Design the wall foot for one insulating post of a grounding bar; 20,000 are needed a year. The datum is the wall plane, z = 0, on the post's axis, with y running up the wall.

Interfaces:
- The post has a flat end 26 mm across and must sit 25 to 50 mm off the wall.
- A 3/8-16 bolt, 19.05 mm long, enters the post from the wall side over a lock washer 2.4 mm thick. It must go in at least 9.5 mm and no more than 13.5 mm. Its head is 6 mm high and must clear the wall.
- Two 3/8 in wall anchors, tightened from the front with a 9/16 in socket, 22 mm across its outside. In front lies a bar covering y = ±25.4 mm, and the post's body reaches y = ±27.5 mm.

Load: 410 N along y, acting 57 mm in front of the post's seat, with no lasting bend.

Room: 150 mm along y. Dry indoor air.

A hat section does the whole job in one strip: a pad for the post, two risers and two feet outside the bar's shadow. The anchors are at y = ±54 mm, 28.6 mm clear of the bar's edge, so the socket goes straight in.

I use 304 stainless, whose pierced and cropped edges need no plating. The strip is 38.1 × 3.175 mm. That thickness lets the bolt enter 13.5 mm, right at its limit; thinner strip would let it go too deep. Half the 23 N·m at the seat goes to each side: 183 MPa at the post's edge and, unless the clamped post helps, about 250 MPa through the bolt hole. Yield is about 205 MPa, so it needs a pull test.

The pad's top is 38.1 mm from the wall, which leaves the bolt head 26.6 mm clear. The blank is cropped from flat of finished width and formed in one tool to 4 mm inside radii. The 11.1 mm anchor holes are pierced afterwards, so springback does not shift their spacing.

The part in CadQuery (millimetres):

```python
"""Bracket."""

import cadquery as cq

INCH = 25.4
BOLT_HOLE_D = 13 / 32 * INCH  # in the pad, for the 3/8 in bolt
BRACKET_L, BRACKET_W, BRACKET_H, BRACKET_T = 5.25 * INCH, 1.5 * INCH, 1.5 * INCH, INCH / 8
PAD_L, BEND_R = 2.75 * INCH, 4  # over the risers; inside the bends
ANCHOR_D, ANCHOR_SPAN = 7 / 16 * INCH, 4.25 * INCH


def hat(length, width):
    """The bracket's bent strip."""
    outer_y, inner_y = PAD_L / 2, PAD_L / 2 - BRACKET_T
    upper = [(-length / 2, BRACKET_T), (-outer_y, BRACKET_T), (-outer_y, BRACKET_H)]
    lower = [(-length / 2, 0), (-inner_y, 0), (-inner_y, BRACKET_H - BRACKET_T)]
    upper += [(-y, z) for y, z in reversed(upper)]
    lower += [(-y, z) for y, z in reversed(lower)]

    def at_bend(edge):
        return abs(edge.Center().y) < length / 2 - BRACKET_T

    def inside_bend(edge):
        return at_bend(edge) and BRACKET_T / 2 < edge.Center().z < BRACKET_H - BRACKET_T / 2

    def outside_bend(edge):
        return at_bend(edge) and not BRACKET_T / 2 < edge.Center().z < BRACKET_H - BRACKET_T / 2

    return (
        cq.Workplane("YZ")
        .polyline(upper + lower[::-1])
        .close()
        .extrude(width / 2, both=True)
        .edges("|X")
        .filter(inside_bend)
        .fillet(BEND_R)
        .edges("|X")
        .filter(outside_bend)
        .fillet(BEND_R + BRACKET_T)
    )


bracket = (
    hat(BRACKET_L, BRACKET_W)
    .faces(">Z")
    .workplane(origin=(0, 0, 0))
    .hole(BOLT_HOLE_D)
    .pushPoints([(0, -ANCHOR_SPAN / 2), (0, ANCHOR_SPAN / 2)])
    .hole(ANCHOR_D)
)

result = bracket
```
